Design the pinion that sits on the servomotor turning a robot's base. All heights run from the motor's flange along its shaft.

- Motor shaft: 35 mm in diameter, shoulder at 4 mm, end at 79 mm, with a 10 × 8 × 50 mm key and an M8 thread in its end.
- Mating wheel: 114 teeth, module 2, pressure angle 20°, on a parallel axis 150 mm away, with its teeth from 139 to 161 mm.
- A 6011 bearing (55 × 90 × 18) stands in the housing from 92 to 110 mm and must keep the tooth force off the motor's shaft.
- Motor, pinion and bearing go in together, through the bearing's 90 mm seat.
- The housing's floor is at 165 mm, and nothing may touch it.
- Torque 19 N·m rated and 48 N·m peak, at up to 3,150 rpm, reversing.
- It runs in grease. Yearly need: 1,000.

A centre distance of 150 mm at module 2 makes 150 teeth in all, so the pinion has 36. Its tip is 76 mm across and passes the 90 mm seat. The teeth run from 137 to 161 mm and cover the wheel. At the peak they carry 48 / 0.036 = 1,330 N.

The teeth lie far beyond the shaft's end, so the pinion is a long sleeve. A 52 mm hub lets the bearing slide over it onto a 55 mm journal, up to a 62 mm shoulder at 110 mm. The journal is ground for a light press.

The end screw needs a washer and a head, 14 mm together. On the end face they would reach 175 mm and hit the floor. A recess 47 mm wide and 13 deep takes them in, and the head ends at 162.

The keyway is broached right through from the motor's end to the recess. I turn and hob 16MnCr5, then case-harden and grind it, since the teeth reverse under load all day.

CAD program (FreeCAD, mm):

```python
"""S input gear."""

import math
import FreeCAD as App
import Part
from FreeCAD import Vector

Z = Vector(0, 0, 1)


def polar(r, angle):
    return r * math.cos(math.radians(angle)), r * math.sin(math.radians(angle))


class Gear:
    """Spur teeth between two heights, the first tooth on +x."""
    def __init__(self, module, teeth, start, end):
        self.module = module
        self.teeth = teeth
        self.start = start
        self.end = end
        self.tip = module * (teeth / 2 + 1)


LEAD_IN = 0.5
NIP = 0.02
THINNED = 0.075
MOTOR_SHAFT = 35
MOTOR_SHOULDER = 4
KEY_WIDTH = 10
KEY_HEIGHT = 8
KEY_SUNK = 5
KEY_ROOM = 0.3
S_PINION = Gear(2, 36, 137, 161)
S_WASHER_Z = 148


def broken(profile, size=LEAD_IN):
    """A turned profile, listed anticlockwise, with its square outside corners chamfered."""
    points = [Vector(r, 0, z) for r, z in profile]
    out = []
    for before, at, after in zip([points[-1], *points], points, [*points[1:], points[0]]):
        u, v = at - before, after - at
        shortest = min(u.Length, v.Length)
        u.normalize()
        v.normalize()
        if u.cross(v).y < -0.999 and shortest > 2.5 * size:
            out += [at - u * size, at + v * size]
        else:
            out.append(at)
    return out


def half_tooth(module, teeth, r):
    """Half the angle, in radians, that a 20 degree involute tooth covers at radius r."""
    pitch = module * teeth / 2

    def involute(radius):
        a = math.acos(min(1, pitch * math.cos(math.radians(20)) / radius))
        return math.tan(a) - a

    return (math.pi / 2 - THINNED / module) / teeth + involute(pitch) - involute(r)


def cut_teeth(blank, gear):
    """Cuts spur teeth in the blank."""
    root = gear.tip - 2.25 * gear.module
    low = gear.module * gear.teeth / 2 * math.cos(math.radians(20))
    radii = [low + (gear.tip - low) * f for f in (0, 0.12, 0.36, 0.66, 1)]

    def at(k, side, r):
        angle = 360 * k / gear.teeth + side * math.degrees(half_tooth(gear.module, gear.teeth, r))
        return Vector(*polar(r, angle), gear.start)

    gaps = []
    for k in range(gear.teeth):
        left = [at(k, 1, r) for r in radii]
        right = [at(k + 1, -1, r) for r in radii]
        beyond = at(k + 0.5, 0, gear.tip + gear.module)
        root_left, root_right = at(k, 1, root), at(k + 1, -1, root)
        left_flank, right_flank = Part.BSplineCurve(), Part.BSplineCurve()
        left_flank.interpolate(left)
        right_flank.interpolate(right)
        edges = [
            Part.Arc(root_left, at(k + 0.5, 0, root), root_right).toShape(),
            Part.LineSegment(root_right, right[0]).toShape(),
            right_flank.toShape(),
            Part.LineSegment(right[-1], beyond).toShape(),
            Part.LineSegment(beyond, left[-1]).toShape(),
            left_flank.toShape(),
            Part.LineSegment(left[0], root_left).toShape(),
        ]
        gaps.append(Part.Face(Part.Wire(edges)).extrude(Z * (gear.end - gear.start)))
    return blank.cut(gaps)


S_JOURNAL = 55 + NIP / 2
profile = broken([
    (17.5, MOTOR_SHOULDER), (26, MOTOR_SHOULDER), (26, 90),
    (S_JOURNAL / 2, 90), (S_JOURNAL / 2, 110), (31, 110), (31, S_PINION.start),
    (S_PINION.tip, S_PINION.start), (S_PINION.tip, S_PINION.end),
    (23.5, S_PINION.end), (23.5, S_WASHER_Z), (17.5, S_WASHER_Z),
])
section = Part.Face(Part.makePolygon([*profile, profile[0]]))
# The seam of the turned faces lies in a tooth gap and in the keyway
section.rotate(Vector(0, 0, 0), Z, 180 / S_PINION.teeth)
piece = section.revolve(Vector(0, 0, 0), Z, 360)

piece = cut_teeth(piece, S_PINION)

keyway_top = MOTOR_SHAFT / 2 - KEY_SUNK + KEY_HEIGHT + KEY_ROOM
keyway = Part.makeBox(keyway_top, KEY_WIDTH, S_WASHER_Z - MOTOR_SHOULDER,
                      Vector(0, -KEY_WIDTH / 2, MOTOR_SHOULDER))

result = piece.cut(keyway)
Part.show(result)
```
